- Screens the mains corner of a chiller's upper housing from the bath and its hoses.
- Datum, mm: x from centre, y from the machine's front, z from the bench.
- To enclose: power supply, x 54.5 to 84.5, y 328 to 410; cable gland, 17 across, at x 45, y 385; mains inlet above.
- To keep out: the bath's foam edge, up to y 324.5; wrapped hoses, up to x 30.5.
- Deck tray: floor z 227.5, inside faces x 93.5 and y 412.5, inside bends of 1.5. Its rear wall ends at z 335, its side walls at z 372. Screw holes: right side y 335.5, z 345 and 363; rear x 24, z 245 and 270.
- Above the deck's rear wall stands the rear plate, inside face y 422.5. Hood underside z 474, inside face of its side x 109.
- A low-voltage lead crosses at y 398, z 350, in a grommet for a 16 hole.
- Goes in from above, after the power supply is wired. Splashes; no load.
- Yearly need: 2,000.

The parts on either side leave only narrow strips for a wall: 3.5 mm in y, 6 mm in x. Thin sheet fits there, so I fold 1.5 mm stainless steel 304, which stands the splashes.

Seen from above it is an L. One leg runs across at y 325.5, 1 mm behind the bath's foam. The other runs back at x 34, between hoses and gland. That leaves 58 x 85.5 mm inside for the supply and its wires.

Each leg ends in a flange against the deck, with pilot holes for screws driven from outside. So the wall can drop in when the supply's terminals are already tight.

The long leg is stepped. Below z 336 it ends inside the deck's rear wall; above, it passes over that wall to 0.5 mm from the rear plate. The lower corners are cut 2 mm high to clear the deck's bends.

Its top is at z 470, so 4 mm stays open under the hood. It is a screen, not a sealed box.

The deck's side wall ends at z 372. Above it, a leg that stopped at x 93.5 would leave 15.5 mm open to the hood, and splashes could pass there to the mains inlet. So from z 374 up the leg across runs on flat to x 108, 1 mm short of the hood. Its side flange ends at z 370. The 4 mm slot between the two relieves the bend and stays open, like the gap under the hood. Below z 374 the space outside the deck's side wall is open too. Up to z 372 that wall stands between it and the mains; the 2 mm above the wall stay open.

The part in CadQuery (millimetres):

```python
"""Splash wall. It shuts the supply, the inlet and their wires off from the bath and its hoses."""

import cadquery as cq

DEPTH = 450
HEIGHT = 475
SHEET = 1.5
BEND = 2 * SHEET  # outside radius
END = 25
WAIST_X, WAIST_Y = 95, 36
HOOD_X = 109  # inside face of the hood's side
PILOT = 3.3
WALL_Y = END + 1
DECK_Z = 226
DECK_TOP = 372  # of its side walls
DECK_BACK_TOP = 335
PLATE_Y = DEPTH - WALL_Y
FLOOR_Z = DECK_Z + SHEET
GROMMET = (12, 16)
SPLASH_X, SPLASH_Y, SPLASH_FLANGE, SPLASH_GROMMET, PLATE_TOP = 34, 325.5, 18, (398, 350), HEIGHT - 5
SPLASH_SIDE_SCREWS, SPLASH_BACK_SCREWS = [(SPLASH_Y + 10, z) for z in (345, 363)], [(SPLASH_X - 10, z) for z in (245, 270)]


def pierce(plane, origin, points, d, depth=SHEET):
    """Holes from the plane inward."""
    return cq.Workplane(plane, origin=origin).pushPoints(points).circle(d / 2).extrude(-depth)


def block(x0, x1, y0, y1, z0, z1):
    return cq.Workplane("XY", origin=(x0, y0, z0)).box(x1 - x0, y1 - y0, z1 - z0, centered=False)


side, back = WAIST_X - SHEET, DEPTH - WAIST_Y - SHEET
floor = (0, 0, FLOOR_Z)

# the wall, with its front and the flange at the side
wall = (
    cq.Workplane("XY", origin=floor)
    .moveTo(SPLASH_X, PLATE_Y - 2)
    .lineTo(SPLASH_X, SPLASH_Y + BEND)
    .tangentArcPoint((BEND, -BEND))
    .lineTo(side - BEND, SPLASH_Y)
    .tangentArcPoint((BEND, BEND))
    .lineTo(side, SPLASH_Y + SPLASH_FLANGE)
    .lineTo(side - SHEET, SPLASH_Y + SPLASH_FLANGE)
    .lineTo(side - SHEET, SPLASH_Y + BEND)
    .tangentArcPoint((-SHEET, -SHEET))
    .lineTo(SPLASH_X + BEND, SPLASH_Y + SHEET)
    .tangentArcPoint((-SHEET, SHEET))
    .lineTo(SPLASH_X + SHEET, PLATE_Y - 2)
    .close()
    .extrude(PLATE_TOP - FLOOR_Z)
)
wall = wall.cut(block(0, side, back - 2 * SHEET, PLATE_Y, FLOOR_Z, DECK_BACK_TOP + 1))

# above the deck's side wall the front runs on flat to the hood; a slot parts it from the flange's bend
wall = wall.cut(block(side - 4, side, SPLASH_Y, back, DECK_TOP - 2, PLATE_TOP))
wall = wall.union(block(side - 4, HOOD_X - 1, SPLASH_Y, SPLASH_Y + SHEET, DECK_TOP + 2, PLATE_TOP))

# the flange at the back
flange = (
    cq.Workplane("XY", origin=floor)
    .moveTo(SPLASH_X + SHEET, back - SPLASH_FLANGE)
    .lineTo(SPLASH_X + SHEET, back - BEND)
    .tangentArcPoint((-BEND, BEND))
    .lineTo(SPLASH_X - SPLASH_FLANGE, back)
    .lineTo(SPLASH_X - SPLASH_FLANGE, back - SHEET)
    .lineTo(SPLASH_X + SHEET - BEND, back - SHEET)
    .tangentArcPoint((SHEET, -SHEET))
    .lineTo(SPLASH_X, back - SPLASH_FLANGE)
    .close()
    .extrude(DECK_BACK_TOP - 2 - FLOOR_Z)
)
wall = wall.union(flange)

for x, y in ((side - 5, SPLASH_Y), (0, back - 5)):  # clear of the deck's bends
    wall = wall.cut(block(x, side, y, back, FLOOR_Z, FLOOR_Z + 2))

wall = (
    wall.cut(pierce("YZ", (side, 0, 0), SPLASH_SIDE_SCREWS, PILOT))
    .cut(pierce("XZ", (0, back - SHEET, 0), SPLASH_BACK_SCREWS, PILOT))
    .cut(pierce("YZ", (SPLASH_X + SHEET, 0, 0), [SPLASH_GROMMET], GROMMET[1]))
)

result = wall
```
